On a cross rod in a robot, a small cord pulley has to stay in line with its winch drum. Something must fill the space between the pulley and the side wall.

- The rod is stainless steel, 8 mm across, and doesn't turn.
- From the wall's face to the pulley's near face is 15.3 mm. Play in this gap should stay near 0.3 mm.
- On the pulley's other side, 0.1 mm away, a cord keeper is held fast on the rod by a screw.
- The pulley is acetal, 28 mm across and 7 wide, and its flat side may rub on the part.
- Side force is a few newtons. The pulley turns for less than 2 s at a time.
- It is slipped over the rod's end before the wall is screwed on.
- No grease; two a year.

Only the length matters to the pulley's position: 15 mm in a gap of 15.3, and 0.1 at the keeper, let the pulley shift 0.4 mm in all. That keeps the cord in line and leaves the pulley free to turn. The bore of 8.2 mm slips over the rod by hand.

The outside is 12 mm. That gives a wall of 1.9 mm and a narrow rubbing face close to the rod, where the pulley's side moves slowest.

Acetal bar suits it because it slides dry. At a few newtons, wear against the acetal pulley is no concern. It is turned and parted off in one go, with small chamfers at each end, so no burr stands against the pulley or the wall.

CAD program (FreeCAD, mm):

```python
"""Sleeve."""

import FreeCAD as App
import Part
from FreeCAD import Vector

EDGE = 0.3
ROD_BORE = 8.2
SLEEVE_D = 12
SLEEVE_L = 15

r_out = SLEEVE_D / 2
r_in = ROD_BORE / 2

# Half section in the XZ plane, chamfered at both ends outside and in the bore
points = [
    Vector(r_out - EDGE, 0, 0),
    Vector(r_out, 0, EDGE),
    Vector(r_out, 0, SLEEVE_L - EDGE),
    Vector(r_out - EDGE, 0, SLEEVE_L),
    Vector(r_in + EDGE, 0, SLEEVE_L),
    Vector(r_in, 0, SLEEVE_L - EDGE),
    Vector(r_in, 0, EDGE),
    Vector(r_in + EDGE, 0, 0),
]
section = Part.Face(Part.makePolygon(points + [points[0]]))

result = section.revolve(Vector(0, 0, 0), Vector(0, 0, 1), 360)
Part.show(result)
```
